This part carries the front bumper of a 450 kg self-driving floor scrubber. Datum: the centre line and the bolt line of two frame legs.

- Each leg offers a flat foot from above, 20 mm deep and 45 mm wide, with M8 threads 256 and 279 mm from the centre.
- The body's front face is 183 mm ahead of the bolt line. The brush deck behind reaches about 470 mm from the centre.
- A 3 mm apron hangs from the outer edge. A 15 mm rubber sensing edge is glued round it, and ends in a terminal box under each rear end: two M5 screws 60 mm apart.
- The steered wheel and its motor sweep a 156 mm radius about a point 95 mm behind the bolt line.
- Loads: 1,600 N of push against a wall; a person of 110 kg stepping on the front.
- Wet floors. 300 a year.

Two outlines decide the shape. The outer one is 910 mm wide; with the rubber edge it reaches 470 mm from the centre, level with the brush deck behind. Its front runs 200 mm ahead of the bolt line, 17 mm in front of the body. The corners have 70 mm radii, so that apron and edge bend round them.

The inner outline is cut back round the steered wheel. It stays 190 mm from the steering axis, 34 mm clear of the sweep.

A push against a wall acts in the plate's own plane. The foot on the front governs: 1,080 N × 190 mm to the legs' front faces is 205 N m. Two arms, each 260 mm wide and 6 mm thick, take it at 66 MPa on average if the foot lands midway between the legs. Straight in front of one leg, that arm takes it all, at 132 MPa; S235 yields at 235 MPa. Close to the 45 mm wide feet the stress is higher; that is to be tested.

Laser-cut S235 gives both outlines, four 9 mm holes for the legs and four 5.5 mm holes for the boxes in one cut. The apron is welded on, and both are coated together.

The model, in CadQuery:

```python
"""Bumper plate. The legs' bolt line lies at y = 175 and the front points to -y; the underside is at z = 0."""

import cadquery as cq

BUMPER_LINE, BUMPER_R = ((335, -25), (455, 145), (455, 300)), 70  # outside of the apron
BUMPER_T = 6
LEG_Y = 175
LEG_BOLTS = (256, 279)
EDGE_BOX_AT, EDGE_BOX_HOLES = (420, 258), 30  # the safety edge ends in a terminal box under each end of the plate


def symmetric(half):
    """An outline from its half at +x."""
    return [*half, *((-x, y) for x, y in reversed(half))]


def on_apron(edge):
    """Whether an upright edge belongs to the apron's large bends."""
    center = edge.Center()
    return abs(center.x) > LEG_BOLTS[0] and center.y < LEG_Y


front, corner, end = BUMPER_LINE
box_x, box_y = EDGE_BOX_AT

plate = (
    cq.Workplane("XY")
    .polyline(symmetric([front, corner, end, (405, end[1]), (335, 205), (215, 205), (150, 80)]))
    .close()
    .extrude(BUMPER_T)
)
plate = plate.edges("|Z").filter(on_apron).fillet(BUMPER_R)
plate = plate.edges("|Z").filter(lambda e: not on_apron(e)).fillet(10)

leg_holes = (
    cq.Workplane("XY")
    .pushPoints(symmetric([(x, LEG_Y) for x in LEG_BOLTS]))
    .circle(9 / 2)
    .extrude(BUMPER_T)
)
edge_box_holes = (
    cq.Workplane("XY")
    .pushPoints(symmetric([(box_x, box_y - EDGE_BOX_HOLES), (box_x, box_y + EDGE_BOX_HOLES)]))
    .circle(5.5 / 2)
    .extrude(BUMPER_T)
)

result = plate.cut(leg_holes).cut(edge_box_holes)
```
